The battery of a racing quadcopter rides on this deck, and a crash can press it down with 150 N at mid-span. From the craft's centre, x toward the tail, M3 posts support it at x -67.5 and 62 (y ±13.2) and x -31 and 35.5 (y ±12.4). A 19 mm wide strap holds the battery and passes round the deck from x 13 to 32. Two camera plates, 1.6 mm thick, enter from below with 7.3 mm tabs at x -58.5 and -42, y ±15.3. Between them a 19 mm wide camera turns from level to 45 degrees up about a line at x -47.5, 11 mm under the deck, and its lens rises above the deck. An SMA socket, 6.35 mm with a flat at 5.95, stands at x 61.5 and must not turn. 500 a year, light.

The middle posts are 66.5 mm apart, so 150 N at mid-span makes 2.5 N m. In 2 mm glass-epoxy the deck is widened there to 38.6 mm; a 16.6 mm wide window leaves 22 mm, and the stress is 170 MPa against about 300. Aluminium would be half as heavy again. The plate is drilled and routed, with inside corners of 0.85 mm or more.

The nose is open from x -45.5 forward, 20 mm wide, so the camera and its lens can swing up with 0.5 mm on each side. Four slots of 8.5 x 1.8 take the tabs. Near the tail the antenna socket stands in a D-shaped hole, 6.5 mm with its flat at 6.05, which stops it turning when the antenna is screwed on. Behind it the plate ends in a tab 12 mm wide. Two pointed windows ahead of the socket and two plain ones in the deck take out mass.

CAD program (CadQuery, mm):

```python
"""Top plate."""

import math

import cadquery as cq

SIDES = (-1, 1)
M3_CLEAR = 3.2
PLATE_T = 2
POSTS = [(-67.5, 13.2), (-31, 12.4), (35.5, 12.4), (62, 13.2)]
BODY_HALF, EAR_R = 17.3, 3.9
NOSE_X, TAIL_X = POSTS[0][0] - 4.1, POSTS[3][0] + 4.1
DECK_HALF, DECK_FROM, DECK_TO, DECK_RAMP = 19.3, -17, 32, 12
CAMERA_WINDOW_X, CAMERA_WINDOW_HALF = -45.5, 10
ANTENNA_X, TAB_END, TAB_HALF = 61.5, 72.5, 6
SMA_HOLE, SMA_HOLE_FLAT = 6.5, 6.05  # the D hole of an SMA bulkhead socket
DECK_WINDOWS, DECK_WINDOW_L, DECK_WINDOW_W = (-17, -1), 8, 16.6
DECK_HOLES_X, DECK_HOLES_Y = (-19.2, 5), 12
TAIL_WINDOW_TIP, TAIL_WINDOW_HALF, TAIL_WINDOW_RIB = 56, 8, 2
TAIL_WINDOW_FROM = 43  # behind the strap
DECK_SLOT_X, DECK_SLOT_L, DECK_SLOT_W = -35.7, 17, 1.7
CHEEK_T, CHEEK_IN = 1.6, 14.5
CHEEK_Y = CHEEK_IN + CHEEK_T / 2
TOP_TABS = (-58.5, -42)
TAB_SLOT_L, TAB_SLOT_W, INSIDE_R = 8.5, CHEEK_T + 0.2, 0.85


def outline(corners):
    """A plate with a polygon outline through (x, y, corner radius)."""
    shape = cq.Workplane("XY").polyline([c[:2] for c in corners]).close().extrude(PLATE_T)
    for x, y, radius in corners:
        corner = cq.selectors.NearestToPointSelector((x, y, PLATE_T / 2))
        shape = shape.edges(corner).fillet(radius)
    return shape


def both_sides(half):
    return half + [(x, -y, r) for x, y, r in reversed(half) if y]


def d_shape(diameter, across_flat, corner):
    """A round plug with one flat, toward +x."""
    radius = diameter / 2
    flat_x = across_flat - radius
    flat_half = math.sqrt(radius**2 - flat_x**2)
    return (
        cq.Workplane("XY")
        .moveTo(flat_x, flat_half)
        .threePointArc((-radius, 0), (flat_x, -flat_half))
        .close()
        .extrude(PLATE_T)
        .edges("|Z")
        .fillet(corner)
    )


POST_PLACES = [(x, side * y) for x, y in POSTS for side in SIDES]

half = [(TAB_END, TAB_HALF, 3), (TAIL_X, TAB_HALF + 2, 2), (TAIL_X, BODY_HALF, EAR_R), (DECK_TO + DECK_RAMP, BODY_HALF, 20), (DECK_TO, DECK_HALF, 20),
        (DECK_FROM, DECK_HALF, 20), (DECK_FROM - DECK_RAMP, BODY_HALF, 20), (NOSE_X, BODY_HALF, EAR_R), (NOSE_X, CAMERA_WINDOW_HALF, 3.2),
        (CAMERA_WINDOW_X, CAMERA_WINDOW_HALF, 3)]
keyway = d_shape(SMA_HOLE, SMA_HOLE_FLAT, INSIDE_R).translate((ANTENNA_X, 0, 0))
rib = TAIL_WINDOW_RIB / 2
tail_window = outline([(TAIL_WINDOW_FROM, rib, 1), (TAIL_WINDOW_TIP, rib, INSIDE_R), (TAIL_WINDOW_TIP + rib - TAIL_WINDOW_HALF, TAIL_WINDOW_HALF, 2), (TAIL_WINDOW_FROM, TAIL_WINDOW_HALF, 1)])
deck_windows = (
    cq.Workplane("XY")
    .pushPoints([(x, 0) for x in DECK_WINDOWS])
    .rect(DECK_WINDOW_L, DECK_WINDOW_W)
    .extrude(PLATE_T)
    .edges("|Z")
    .fillet(2.5)
)

plate = (
    outline(both_sides(half))
    .pushPoints(POST_PLACES + [(x, side * DECK_HOLES_Y) for x in DECK_HOLES_X for side in SIDES])
    .circle(M3_CLEAR / 2)
    .cutBlind(PLATE_T)
    .pushPoints([(x, side * CHEEK_Y) for x in TOP_TABS for side in SIDES])
    .slot2D(TAB_SLOT_L, TAB_SLOT_W)
    .cutBlind(PLATE_T)
    .pushPoints([(DECK_SLOT_X, 0)])
    .slot2D(DECK_SLOT_L, DECK_SLOT_W, 90)
    .cutBlind(PLATE_T)
    .cut(keyway)
    .cut(deck_windows)
    .cut(tail_window)
    .cut(tail_window.mirror("XZ"))
)

result = plate
```
